Please design the pinion that drives a servo's output gear. It carries the highest tooth load in the train: 0.63 N m at stall, with reversals and knocks from the steering.

Measure along its axis from the outer face of the wheel that drives it. That wheel is steel, 2.5 mm wide, with a 4.5 mm bore, and is pressed onto this piece. The output gear lies from 2.9 to 7.4 mm, on an axis 10.8 mm away: 40 teeth, module 0.4, 20 degrees, shift -0.3, hardened steel. The ratio is 40:14. At 7.4 mm the end bears on another turning gear. Both run on one fixed, hardened pin of 1.98 mm, in grease: this piece at up to 240 rpm, the other gear at up to 3340 rpm the same way round. A neighbouring gear leaves a radius of 4.7 mm round the axis. One per servo, 20,000 a year.

0.63 N m at a 2.8 mm pitch radius is 225 N, before the mesh's own losses. Over 4.5 mm of module 0.4 tooth, with a form factor of a third, the root sees about 375 MPa. With knocks on top, that calls for case-hardened 16MnCr5: a hard skin over a tough core.

It has 14 teeth with a shift of +0.3, which avoids undercut, thickens the roots and matches the output gear's -0.3. They are 4.9 mm long, from 2.5 to 7.4 mm, and cover the whole mating face.

The wheel goes on a plain stub, 2.5 mm long and 4.53 mm across, 0.03 tight. The teeth's root circle is 4.84 mm, so their ends form the shoulder that stops the wheel. Keeping the wheel separate lets the hob run straight through the teeth.

The piece is turned, reamed and hobbed; the stub is ground after hardening. The bore is 2 mm, for 0.02 mm of running play. Pressing closes it slightly, so it is lapped afterwards.

The model, in build123d:

```python
"""Third pinion."""

import math
from build123d import *

STAGE_1 = (0.3, 10, 50, 0.4, 1, 0.06)
STAGE_2 = (0.3, 12, 48, 0.3, 1.5, 0.04)
STAGE_3 = (0.4, 10, 35, 0.4, 2.5, 0.045)
STAGE_4 = (0.4, 14, 40, 0.3, 4.5, 0.025)
PINION_BACKLASH = 0.01
TOPPING = 0.1  # of the module, off the tips of teeth that are shifted outward: it leaves this pinion lands of 0.6 modules


def pinion_of(stage):
    return stage[0], stage[1], stage[3], PINION_BACKLASH


def tip_diameter(module, teeth, shift, backlash=0):
    return module * (teeth + 2 + 2 * shift - (2 * TOPPING if shift > 0 else 0))


DECK_TOP = 1
PIN_BORE = 2
FACE_GAP = 0.4
GEAR_1_Z = DECK_TOP + 0.3
WHEEL_2_Z = LOWER_BEARING_Z = GEAR_1_Z + STAGE_1[4] + FACE_GAP
GEAR_3_Z = OUTPUT_Z = WHEEL_2_Z + STAGE_2[4] + FACE_GAP
HAT_TOP = OUTPUT_TOP = OUTPUT_Z + STAGE_4[4]
WHEEL_3_Z = OUTPUT_TOP + FACE_GAP
GEARS_TOP = WHEEL_3_Z + STAGE_3[4]
STUB_3 = 4.5
HEAVY_PRESS = 0.03  # on the diameter, in the wheel that drives this pinion
SMALL_LEAD_IN = 0.15
ON_BASE = (Align.CENTER, Align.CENTER, Align.MIN)


def level(z):
    return Plane.XY.offset(z)


def polar(r, radians):
    return r * math.cos(radians), r * math.sin(radians)


def tooth_outline(module, teeth, shift, backlash):
    """20 degree involute teeth, the first on +X."""
    alpha = math.radians(20)
    pitch_r = module * teeth / 2
    base_r, root_r = pitch_r * math.cos(alpha), pitch_r - module * (1.25 - shift)
    tip_r = tip_diameter(module, teeth, shift) / 2
    thickness = module * (math.pi / 2 + 2 * shift * math.tan(alpha)) - backlash

    def half_angle(r):
        roll = math.acos(min(base_r / r, 1))
        root_fillet = 0.2 * module / r if r == root_r else 0
        return thickness / (2 * pitch_r) + math.tan(alpha) - alpha - math.tan(roll) + roll + root_fillet

    radii = [root_r + (tip_r - root_r) * share for share in (0, 0.12, 0.3, 0.5, 0.75, 1)]
    step = 2 * math.pi / teeth
    with BuildSketch(mode=Mode.PRIVATE) as outline:
        with BuildLine():
            for middle in (k * step for k in range(teeth)):
                rising = [polar(r, middle - half_angle(r)) for r in radii]
                falling = [polar(r, middle + half_angle(r)) for r in reversed(radii)]
                Spline(*rising)
                ThreePointArc(rising[-1], polar(tip_r, middle), falling[0])
                Spline(*falling)
                ThreePointArc(falling[-1], polar(root_r, middle + step / 2), polar(root_r, middle + step - half_angle(root_r)))
        make_face()
    return outline.sketch


def half_section(points):
    """A turned piece's half section, (radius, z), to revolve about Z."""
    with BuildSketch(Plane.XZ, mode=Mode.PRIVATE) as section:
        with BuildLine():
            Polyline(*points, close=True)
        make_face()
    return section.sketch


def lead_in(bore, z, way):
    """The cone that chamfers a bore's mouth at z; the bore runs that way from it."""
    return half_section([(0, z), (bore / 2 + SMALL_LEAD_IN, z), (bore / 2, z + way * SMALL_LEAD_IN), (0, z + way * SMALL_LEAD_IN)])


def stub_pinion(stage, stub_d, stub_l, length):
    """A pinion with a plain stub, from z = 0, that is pressed into its wheel. Pressing closes its bore by 0.015 at most, which is lapped out."""
    with BuildPart() as pinion:
        Cylinder(stub_d / 2, stub_l, align=ON_BASE)
        chamfer(pinion.edges().group_by(Axis.Z)[0], 0.1)
        with BuildSketch(level(stub_l)):
            add(tooth_outline(*pinion_of(stage)))
        extrude(amount=length - stub_l)
        Hole(PIN_BORE / 2)
        revolve(lead_in(PIN_BORE, 0, 1), Axis.Z, mode=Mode.SUBTRACT)
    return pinion.part


PINION_3 = (STAGE_4, STUB_3 + HEAVY_PRESS, STAGE_3[4], GEARS_TOP - GEAR_3_Z)

result = stub_pinion(*PINION_3)
```
